This member closes the front end of a small off-road carrier's welded chassis and takes the pull when the machine is towed. 300 a year.

Measured from its middle:
- Two side rails, 50 mm square, butt against its rear face, centred 395 mm to each side. Their top and bottom faces should run on flush.
- A 50 mm square post stands on its top at each of the same two places. Nothing may stick out past the posts' outer faces, 420 mm from the middle.
- A battery tray is welded to its rear face and puts 0.4 kN on it, spread along its length.
- A tow eye 100 mm wide is welded under its middle. Towing the loaded machine up a 15 per cent slope pulls forward with 3.3 kN.
- A 350 mm wide switch panel stands on its top, so that face must be flat.
- Outdoor use, mud and washing.

The rails and posts ask for a bar 50 mm high with flat faces all round, so square hollow section fits without any machining. I saw it square to 840 mm, which brings its ends flush with the posts.

Towing governs the wall. With 3.3 kN in the middle of the 790 mm between rail centres, the bending moment is 3.3 × 790 ÷ 4 = 650 N m. A 50 × 50 × 2 mm tube has a section modulus of about 5.7 cm³, so it sees 115 MPa. In S355 that leaves a factor of three for jerks on the rope. The battery tray adds only about 7 MPa.

It has no holes: tray, panel, eye, rails and posts are all welded on, and it is painted with the chassis.

Open ends would let mud and wash water in where the paint doesn't reach, and the wall is only 2 mm thick. So each end is closed with a 44 mm square of 2 mm sheet, set 3 mm inside and welded all round. The bead lies in that recess; the head of a push-in plug would stick out past the posts.

The model, in CadQuery:

```python
"""Front crossbar."""

import cadquery as cq

SIDES = (1, -1)  # right, left
CHASSIS_X = 420
RAIL = 50
CROSSBAR_TUBE = (RAIL, RAIL, 2)
CAP_T, CAP_IN = 2, 3  # the end caps' sheet, and how far inside the ends they are set
section = CROSSBAR_TUBE
length = 2 * CHASSIS_X

w, h, wall = section
bore = cq.Workplane("XY").box(length, w - 2 * wall, h - 2 * wall).edges("|X").fillet(wall)
piece = cq.Workplane("XY").box(length, w, h).edges("|X").fillet(2 * wall).cut(bore)

# Each cap is a 44 mm square, drawn here with its weld, which runs into the tube's wall
cap = cq.Workplane("XY").box(CAP_T, w - wall, h - wall).edges("|X").fillet(1.5 * wall)
for end in SIDES:
    piece = piece.union(cap.translate((end * (length / 2 - CAP_IN - CAP_T / 2), 0, 0)))

result = piece
```
